When a drill is sharpened in a jig, one flute has to rest on a fixed edge, so that both lips are ground in the same place. This part is that edge, adjustable for drill size.

It lies on a flat facet beside the jig's pointed nose, which points at the grinding wheel. Heights are from the upper of two M3 screws.

- The screws are 9.5 mm apart, one above the other, with 5.6 mm heads. They clamp the part and are only eased to move it.
- The nose's edge runs parallel to the line of the screws, 6.7 mm to its left as one faces the facet. A fence 0.7 mm high runs along it, its guiding face 5.55 mm from the screws; it ends 6 mm up.
- The V that holds the drill has its bottom 13.6 mm up. The supporting point must lie at the nose's edge and adjust from that level to at least 8 mm higher.
- Moved by a finger; worn by flutes and grit.
- 20,000 a year.

Flutes and grit wear the tip, so the part is stamped from 0.8 mm C45 steel, hardened to 50 HRC and blackened.

The strip is 11 mm wide and one long edge runs along the fence. Its slot is 3.2 mm wide with end centres 19.3 mm apart. Less the 9.5 mm between screws, and with the 0.2 mm of play, that gives 10 mm of travel, and the slot's ends are the stops. The tip moves from 0.8 mm below the V's bottom to 9.2 mm above it.

Above the fence the strip steps out 1.2 mm to reach the nose's edge. There it has a tip 2 mm wide, and the top slopes away behind it, so that only the tip enters the flute. The lower end is bent out into a 3.2 mm tab for the finger, with both its corners tapered off.

The part in CadQuery (millimetres):

```python
"""Lip rest, at its lowest. X is measured from the nose's edge and Z out from the facet; Y runs up, with the upper screw at Y = 46."""

import cadquery as cq

REST_T, REST_W, REST_TOP, REST_TIP = 0.8, 11, 58.8, 1.2
REST_FOOT, REST_TAB, REST_R, TAB_TAPER = 21.4, 3.2, 1.2, 2
REST_SCREWS = (36.5, 46)
REST_SLOT, REST_TRAVEL = 3.2, 10  # the slot ends clear of the tab's bend
REST = [(REST_TIP, REST_FOOT + REST_R + REST_T), (REST_TIP + REST_W, REST_FOOT + REST_R + REST_T), (REST_TIP + REST_W, REST_TOP - 13, 1),
        (2, REST_TOP, 0.6), (0, REST_TOP, 0.6), (0, REST_TOP - 4, 0.6), (REST_TIP, REST_TOP - 5.5, 0.6)]
SLOT_ENDS = (REST_SCREWS[0] - REST_TRAVEL + 0.1, REST_SCREWS[1] - 0.1)

rest = cq.Workplane("XY").polyline([c[:2] for c in REST]).close().extrude(REST_T)
for x, y, radius in (c for c in REST if len(c) == 3):
    rest = rest.edges(cq.selectors.NearestToPointSelector((x, y, REST_T / 2))).fillet(radius)

slot = (
    cq.Workplane("XY")
    .center(REST_TIP + REST_W / 2, sum(SLOT_ENDS) / 2)
    .slot2D(SLOT_ENDS[1] - SLOT_ENDS[0] + REST_SLOT, REST_SLOT, 90)
    .extrude(REST_T)
)
rest = rest.cut(slot)

# Finger tab, tapered so that toward the wheel it stands about level with the tip
bend_y, bend_z = REST[0][1], REST_R + REST_T
tab = (
    cq.Workplane("YZ")
    .workplane(offset=REST_TIP)
    .moveTo(REST_FOOT, REST_TAB)
    .lineTo(REST_FOOT, bend_z)
    .tangentArcPoint((bend_y, 0), relative=False)
    .lineTo(bend_y + 0.5, 0)
    .lineTo(bend_y + 0.5, REST_T)
    .lineTo(bend_y, REST_T)
    .tangentArcPoint((REST_FOOT + REST_T, bend_z), relative=False)
    .lineTo(REST_FOOT + REST_T, REST_TAB)
    .close()
    .extrude(REST_W)
)
taper = (
    cq.Workplane("XZ")
    .polyline([
        (REST_TIP, 0),
        (REST_TIP + REST_W, 0),
        (REST_TIP + REST_W, bend_z + 0.1),
        (REST_TIP + REST_W - TAB_TAPER, REST_TAB),
        (REST_TIP + TAB_TAPER, REST_TAB),
        (REST_TIP, bend_z + 0.1),
    ])
    .close()
    .extrude(-REST_TOP)
)

result = rest.union(tab.intersect(taper))
```
